- Closes the front of a 40 mm air cylinder, carries the rod's bearing and seal, and stops the piston. Datum: the body's front end.
- Inward: 42 mm seat to a shoulder at 5 mm, cone to 6.4 mm, then a 40 H8 bore. The circlip groove's inner edge is at 3.35 mm; the circlip's lugs reach in to 17 mm from the axis.
- The piston's pads, 19 to 29 mm across, land on a flat face 9.5 mm inward. Inside them, 2.5 mm of depth stays free.
- Outward: a yoke stops 12.5 mm away, and comes 2.1 mm closer when the rear stop gives.
- Bought parts to house: sintered bush 12 x 14 x 10 (r7), U-cup 12 x 18 x 4 with a 14 mm wiper, O-ring 37 x 1.5.
- Loads: 202 N sideways on the bush, 3.7 kN from the pads, 10 bar.
- 2,000 a year; up to 80 °C.

Bush, seal and wiper need more length than the 9.5 mm inside the body, so a 28 mm boss carries them outward. It stands 6 mm above the body's end, leaving 6.5 mm to the yoke and 4.4 mm when the rear stop gives. It also clears the circlip's lugs by at least 2 mm, even at its rounded root.

I turn it from 6061-T6 bar, with the pilot and the bush seat cut in one chucking: they set how true the rod runs in the bore. The 14 H7 seat is 9 mm deep from inside and ends at a shoulder. The bush's last millimetre stands out into the free room within the pads.

Ahead of it lies the 18 x 4 mm seal groove, behind a 1.2 mm lip opened to 14 mm for the wiper. The boss keeps 5 mm of wall round the groove. The 39.93 mm pilot carries the O-ring in a 37.6 mm groove, which squeezes it by a fifth.

CAD program (build123d, mm):

```python
"""Front cover."""

from build123d import *

BORE = 40  # H8, honed to Ra 0.2 and hard anodised
EDGE = 0.3  # broken edges
LEAD = 0.5  # lead-in chamfers
SEAT_D = 42
SEAT_DEPTH = 5
CLIP_LAND = 1.5
CLIP_GROOVE_W = 1.85
CLIP_ROOM = 0.05  # the cover stops short of the groove, so that the circlip always springs in
COVER_SUNK = CLIP_LAND + CLIP_GROOVE_W + CLIP_ROOM
COVER_D = SEAT_D - 0.1
FLANGE_T = SEAT_DEPTH - COVER_SUNK
FLANGE_BREAK = 0.2
PILOT_D = BORE - 0.07
PILOT_L = 4.5
COVER_T = FLANGE_T + PILOT_L
COVER_GROOVE_D = 37.6
COVER_GROOVE_W = 2
COVER_GROOVE_Z = FLANGE_T + 1.5  # past the bore's lead-in
BOSS_D = 28
BOSS_PROUD = 6
BOSS_H = BOSS_PROUD + COVER_SUNK
BOSS_CHAMFER = 1
BOSS_ROOT_R = 0.8
WIPER_HOLE_D = 14
SEAL_LIP_T = 1.2
ROD_SEAL_D = 18
ROD_SEAL_W = 4
ROD_HOLE_D = 12.5
ROD_BUSH_D = 14
ROD_BUSH_SEAT_L = 9  # the rest stands out into the free room within the piston's pads
ON_FLOOR = (Align.CENTER, Align.CENTER, Align.MIN)


def half_section(*corners):
    """A sketch through corners (diameter, z), to revolve about z."""
    with BuildSketch(Plane.XZ) as sketch:
        with BuildLine():
            Polyline(*[(d / 2, z) for d, z in corners], close=True)
        make_face()
    return sketch.sketch


def band(inner_d, outer_d, z, width):
    """The half section of a groove or ring from z upward."""
    return half_section((inner_d, z), (outer_d, z), (outer_d, z + width), (inner_d, z + width))


def circles(part, d, z):
    """The round edges of diameter d at height z."""
    return [e for e in part.edges().filter_by(GeomType.CIRCLE) if abs(2 * e.radius - d) < 1e-4 and abs(e.arc_center.Z - z) < 1e-4]


def cover_disc():
    """The disc, from the circlip's face at z = 0 (3.4 mm inside the body's end) inward: flange, and pilot with its O-ring groove. The pilot's face stops the piston's pads."""
    with BuildPart() as disc:
        Cylinder(COVER_D / 2, FLANGE_T, align=ON_FLOOR)
        chamfer(disc.edges().filter_by(GeomType.CIRCLE), FLANGE_BREAK)
        Cylinder(PILOT_D / 2, COVER_T, align=ON_FLOOR)
        chamfer(circles(disc, PILOT_D, COVER_T), EDGE)
        revolve(band(COVER_GROOVE_D, SEAT_D, COVER_GROOVE_Z, COVER_GROOVE_W), Axis.Z, mode=Mode.SUBTRACT)
    return disc.part


with BuildPart() as cover:
    add(cover_disc())
    with BuildSketch():
        Circle(BOSS_D / 2)
    extrude(amount=-BOSS_H)
    chamfer(circles(cover, BOSS_D, -BOSS_H), BOSS_CHAMFER)
    fillet(circles(cover, BOSS_D, 0), BOSS_ROOT_R)

    # Rod hole, seat of the bush, groove of the rod seal and the opening for its wiper
    with Locations((0, 0, COVER_T)):
        CounterBoreHole(ROD_HOLE_D / 2, ROD_BUSH_D / 2, ROD_BUSH_SEAT_L)
    revolve(band(0, ROD_SEAL_D, SEAL_LIP_T - BOSS_H, ROD_SEAL_W), Axis.Z, mode=Mode.SUBTRACT)
    revolve(band(0, WIPER_HOLE_D, -BOSS_H, SEAL_LIP_T), Axis.Z, mode=Mode.SUBTRACT)
    chamfer(circles(cover, ROD_BUSH_D, COVER_T), LEAD)
    chamfer(circles(cover, WIPER_HOLE_D, -BOSS_H), EDGE)

result = cover.part
```
